This is the outdoor insulator of a 24 kV plug-in termination. It stands on a transformer bushing and holds a live stem on its axis. Heights are from its lower edge.

- Bushing: collar Ø48.5, shoulder at 8; cone Ø32.5 at 8, Ø31 at 56. The body stops hard on the shoulder.
- A soft liner, cast in later, needs at least 5 mm round the cone. It also seals the collar's side all round, and the rod up to 76.
- Stem, fixed in the body: rod Ø14 from 57 to 216; collar Ø20 from 216 to 237, with a 1 mm deep groove at 229. The top 2 mm of the collar stay bare. On it stands the M12 stud for the line's lug, from 237 to 267.
- Two upright M8 nylon legs, 90 apart, threaded from 28 to 58, pull down with up to 1.8 kN each.
- Side pull: 500 N at 252, any direction.
- Creepage: 480 mm, collar to lower edge.
- Outdoors, -40 to 90 °C; within Ø125.
- 4,000 a year, from one mould.

The body must be rigid, weatherproof and free of voids round the stem, so it is mineral-filled epoxy, pressure-gelled round the metal. The mould splits through the axis, and the core of the hollow draws downward.

A Ø45 core leaves 12.5 mm over the collar. The side pull gives 88 Nm at the throat, about 10 MPa. Ten sheds, Ø82 and Ø70 in turn, keep rims of equal size 26 mm apart in rain. Creepage is about 513 mm over the flange and 485 mm through the leg holes. That shorter path sets the size of the five large sheds: at Ø80 it would be 477 mm, 3 mm short.

Inside, two ribs 28 mm wide, square to the legs, carry steps at 8 mm that land on the shoulder. A full ring would thin the liner round the whole collar. Below the steps the ribs open to Ø51, so rubber still passes between them and the collar.

The Ø110 × 10 flange has Ø8.2 holes with a lead-in below, which helps the fitter find both legs.

The model, in CadQuery:

```python
"""Body. Origin: the middle of the skirt's lower edge."""

import cadquery as cq
from math import radians, sin, tan

BODY_H = 235
BARREL_D, BARREL_H, SHOULDER_R, THROAT_R = 70, 75, 8, 3.5
SKIRT_H, SKIRT_END_D, SKIRT_R = 35, 68, 2
FLANGE_D, FLANGE_T, FLANGE_R = 110, 10, 1.5
FLANGE_Z = SKIRT_H + FLANGE_T
HOLE_D, HOLE_PITCH = 8.2, 90
HOLE_SINK_D, HOLE_LEAD_D = 10, 9.5
HOLES = [(0, side * HOLE_PITCH / 2) for side in (-1, 1)]
SEAM_W, SEAM_H = 0.6, 0.2  # where the mould splits
CORE_D, BOSS_R = 45, 3.5
SHEDS, LOW_SHED_Z, TOP_SHED_Z = 10, 87, 224
SHED_PITCH = (TOP_SHED_Z - LOW_SHED_Z) / (SHEDS - 1)
LARGE_SHED, SMALL_SHED = (82, 12), (70, 17)  # diameter, slope of both faces
RIM_R, ROOT_R = 2, 2.5
RIB_W, RIB_DRAFT = 28, 0.5
SEAT_D, SEAT_Z, SEAT_ROOT_R = 43.5, 8, 1.2  # their steps are the hard stop, on the collar's shoulder
GUIDE_D = 51  # below the steps they back the cuff closely against the collar's side
LINER_H, NECK_D, NECK_R = 76, 20, 1
CUFF_D, CUFF_H = 56, 14
WAIST_D, WAIST_Z, WAIST_H = 50, 24, 34
LINER_DRAFT, LINER_R = 1, 8
STUD_D = 12
STUD_L = 30
STUD_CHAMFER = 1.2
STUD_ROOT_R = 0.5
COLLAR_D, COLLAR_L, COLLAR_PROUD = 20, 21, 2  # the lug bears on metal, clear of the resin
COLLAR_Z = BODY_H + COLLAR_PROUD - COLLAR_L
SEAT_EDGE_R, BURIED_EDGE_R = 0.5, 1.5  # live edges are round
KEY_Z, KEY_R, KEY_DEPTH = 13, 2, 1  # the resin fills this groove and holds against a pull
ROD_D = 14


def profile(points, *rounds):
    """The polygon through these points; each round is a radius and the corners that get it."""
    sketch = cq.Sketch().polygon([*points, points[0]])
    for radius, corners in rounds:
        for x, z in corners:
            sketch = sketch.reset().vertices(cq.selectors.NearestToPointSelector((x, z, 0))).fillet(radius)
    return sketch.reset()


def ribs():
    """The two stepped ribs in the body's foot."""
    lean = tan(radians(RIB_DRAFT))
    root, crest = (GUIDE_D / 2 - SEAT_Z * lean, SEAT_Z), (SEAT_D / 2 - (LINER_H - SEAT_Z) * lean, LINER_H)
    section = profile(
        [(GUIDE_D / 2, 0), (BARREL_D / 2, 0), (BARREL_D / 2, LINER_H), crest, (SEAT_D / 2, SEAT_Z), root],
        (SEAT_ROOT_R, [root]),
    )
    foot, top = RIB_W / 2 - LINER_H * lean, RIB_W / 2
    width = (
        cq.Workplane("YZ")
        .polyline([(-foot, 0), (foot, 0), (top, LINER_H), (-top, LINER_H)])
        .close()
        .extrude(CUFF_D, both=True)
    )
    return cq.Workplane("XZ").placeSketch(section).revolve().intersect(width)


def bell():
    """The hollow in the body's foot, and so the outside of the liner."""
    lean = tan(radians(LINER_DRAFT))
    bends = [(CUFF_D / 2 - CUFF_H * lean, CUFF_H),
             ((WAIST_D + WAIST_H * lean) / 2, WAIST_Z),
             ((WAIST_D - WAIST_H * lean) / 2, WAIST_Z + WAIST_H)]
    neck = (NECK_D / 2, LINER_H)
    section = profile(
        [(0, 0), (CUFF_D / 2, 0), *bends, neck, (0, LINER_H)],
        (LINER_R, bends),
        (NECK_R, [neck]),
    )
    return cq.Workplane("XZ").placeSketch(section).revolve().cut(ribs())


def collar_and_stud():
    """The outside of the terminal."""
    top = COLLAR_L + STUD_L
    buried, seat = (COLLAR_D / 2, 0), (COLLAR_D / 2, COLLAR_L)
    root = (STUD_D / 2, COLLAR_L)
    tip = [(STUD_D / 2, top - STUD_CHAMFER), (STUD_D / 2 - STUD_CHAMFER, top)]
    section = (
        profile(
            [(0, 0), buried, seat, root, *tip, (0, top)],
            (BURIED_EDGE_R, [buried]),
            (SEAT_EDGE_R, [seat]),
            (STUD_ROOT_R, [root]),
        )
        .push([(COLLAR_D / 2 - KEY_DEPTH + KEY_R, KEY_Z)])
        .circle(KEY_R, mode="s")
        .reset()
    )
    return cq.Workplane("XZ").placeSketch(section).revolve()


def casting():
    """The body as it leaves the mould."""
    core, barrel, flange = CORE_D / 2, BARREL_D / 2, FLANGE_D / 2
    skirt, shoulder, throat, boss = (SKIRT_END_D / 2, 0), (barrel, BARREL_H), (core, BARREL_H), (core, BODY_H)
    ring = [(barrel, SKIRT_H), (flange, SKIRT_H), (flange, FLANGE_Z), (barrel, FLANGE_Z)]
    # Sheds, large and small in turn: wedges with round rims and roots
    sheds, rims, roots = [], [], []
    for i in range(SHEDS):
        d, slope = SMALL_SHED if i % 2 else LARGE_SHED
        z = LOW_SHED_Z + i * SHED_PITCH
        apex = d / 2 - RIM_R + RIM_R / sin(radians(slope))
        half = (apex - core) * tan(radians(slope))
        under, rim, over = (core, z - half), (apex, z), (core, z + half)
        sheds += [under, rim, over]
        rims.append(rim)
        roots += [under, over]
    section = profile(
        [(0, 0), skirt, *ring, shoulder, throat, *sheds, boss, (0, BODY_H)],
        (SKIRT_R, [skirt]),
        (FLANGE_R, ring),
        (SHOULDER_R, [shoulder]),
        (THROAT_R, [throat]),
        (BOSS_R, [boss]),
        (RIM_R, rims),
        (ROOT_R, roots),
    )
    body = cq.Workplane("XZ").placeSketch(section).revolve()
    # Seam and fixing holes in the flange
    body = (
        body.copyWorkplane(cq.Workplane("XY", origin=(0, 0, FLANGE_Z)))
        .slot2D(FLANGE_D - 2 * FLANGE_R - SEAM_W, SEAM_W)
        .extrude(SEAM_H)
        .pushPoints(HOLES)
        .cskHole(HOLE_D, HOLE_SINK_D, 90, FLANGE_T)
    )
    # Room of the liner, and of the cast-in rod and terminal
    rod = cq.Workplane("XY").circle(ROD_D / 2).extrude(BODY_H)
    return body.cut(bell()).cut(rod).cut(collar_and_stud().translate((0, 0, COLLAR_Z)))


lead = cq.Solid.makeCone(HOLE_LEAD_D / 2, HOLE_D / 2, (HOLE_LEAD_D - HOLE_D) / 2)

result = (
    casting()
    .copyWorkplane(cq.Workplane("XY", origin=(0, 0, SKIRT_H)))
    .pushPoints(HOLES)
    .eachpoint(lambda loc: lead.moved(loc), combine="cut")
)
```
